A laser cutter's enclosure has a sliding door that hangs in front of its wall. At one upright edge of the opening, laser light could leak between door and wall. A foam seal closes that gap, but the wall ends there in a folded edge with nothing to stick the seal to. This part gives it a base.

- Seal: self-adhesive, 20 mm wide, 16 mm thick.
- The door's inner side passes 12 mm in front of the wall's face, and the seal should just touch it.
- The door is a pan of 1.9 mm steel, open toward the wall. When it is shut, only the edge of its 1.9 mm flange faces the seal, and the flange's outer side is in line with the opening's edge.
- The opening to be sealed runs from 115 to 2050 mm above the floor.
- The wall is 1.9 mm steel, folded inward 50 mm at the opening's edge.
- The part must stop light of 1030 to 1100 nm and stand scattered sparks.
- It should take little of the opening's width.
- 30 a year.

A flat steel bar is opaque, stands sparks and welds to the wall's folded edge, so nothing more elaborate is needed. I use 25.4 × 3.2 mm S235, sawn to 1935 mm, the full height to be sealed.

The width follows from the seal: 20 mm of foam leaves 5.4 mm of the bar free. All of this must lie on the opening's side, with the seal flush with the bar's edge at the wall, where it meets the full 1.9 mm of the door's flange. Stuck on in the middle, 2.7 mm from that edge, the seal would miss the flange by 0.8 mm and let light past. The bar is welded from behind, so that no bead lies under the foam. A wider bar would only narrow the opening.

The bar stands with its front face 4 mm behind the wall's face. The 16 mm seal then reaches 12 mm in front of the wall, where the door passes. At 3.2 mm the bar is thick enough to weld to 1.9 mm sheet without burning through. It needs no holes, since the seal brings its own adhesive. Paint gives the adhesive a clean face.

The model, in build123d:

```python
"""Seal strip, centred on the origin, which lies 1082.5 above the floor; z points up and the width lies along x."""

from collections import namedtuple
from build123d import *

IN = 25.4
Section = namedtuple("Section", "w h wall r", defaults=(0, 0))  # w lies along the next axis after the bar's own
Pipe = namedtuple("Pipe", "d wall")


def flat(w, h):
    """A flat bar, in inches."""
    return Section(w * IN, h * IN)


CUTTER_TOP = 2250
DOOR_HEAD = 200
DOOR_Z = (115, 2320)
STRIP = flat(1, 0.125)
SEAL_Z = (DOOR_Z[0], CUTTER_TOP - DOOR_HEAD)
ACROSS = {"X": Plane.YZ, "Y": Plane.ZX, "Z": Plane.XY}


def profile(s, axis):
    """A bar's or tube's section, across its axis."""
    with BuildSketch(ACROSS[axis]) as cut:
        if isinstance(s, Pipe):
            Circle(s.d / 2)
            if s.wall:
                Circle(s.d / 2 - s.wall, mode=Mode.SUBTRACT)
        elif s.r:
            RectangleRounded(s.w, s.h, s.r)
            RectangleRounded(s.w - 2 * s.wall, s.h - 2 * s.wall, s.r - s.wall, mode=Mode.SUBTRACT)
        else:
            Rectangle(s.w, s.h)
            if s.wall:
                Rectangle(s.w - 2 * s.wall, s.h - 2 * s.wall, mode=Mode.SUBTRACT)
    return cut.sketch


s = STRIP
axis = "Z"
length = SEAL_Z[1] - SEAL_Z[0]

with BuildPart() as p:
    extrude(profile(s, axis), length / 2, both=True)

result = p.part
```
